The hollow foot of a floor-mounted robot arm needs a closure underneath that keeps dust and splash out (IP54) and comes off for access to the cable plugs. It lies in a round recess 203 mm across and 4 mm deep, and nothing may stand below the foot's mounting face. The recess floor has an O-ring groove from 178 to 182 mm across, 1.2 mm deep, for a 1.5 mm cord, and eight M3 threads, 8 mm deep, on a 191 mm circle, the first 11° from the X axis. It carries no load but the O-ring's squeeze. We build 500 arms a year.

This is a flat lid, so I laser cut it from galvanised steel sheet, which needs no tool and no paint. The thickness follows from the 4 mm recess. An M3 button head is 1.65 mm high, so 2 mm of sheet leaves the heads 0.35 mm inside the mounting face; 2.5 mm would push them out by 0.15 mm.

The disc is 202 mm across, with 0.5 mm of room all round. Eight 3.4 mm holes match the threads. They lie 73 mm apart, outside the O-ring, so the screws need no seals of their own. The plate lies metal to metal on the recess floor, and the groove alone sets the cord's squeeze, from 1.5 to 1.2 mm.

CAD program (CadQuery, mm):

```python
"""Base plate."""

import math
import cadquery as cq


BASE_PLATE = dict(d=202, t=2, recess=4, pcd=191, screws=8, first_at=11, o_ring=178)
CLEARANCE = {2: 2.4, 2.5: 2.9, 3: 3.4, 4: 4.5, 6: 6.6}


def polar(radius, angle):
    return radius * math.cos(math.radians(angle)), radius * math.sin(math.radians(angle))


def circle_of(pcd, count, start=0.0):
    return [polar(pcd / 2, start + 360 * k / count) for k in range(count)]


def base_plate_holes():
    return circle_of(BASE_PLATE["pcd"], BASE_PLATE["screws"], BASE_PLATE["first_at"])


plate = (
    cq.Workplane("XY")
    .circle(BASE_PLATE["d"] / 2)
    .pushPoints(base_plate_holes())
    .circle(CLEARANCE[3] / 2)
    .extrude(BASE_PLATE["t"])
)

result = plate
```
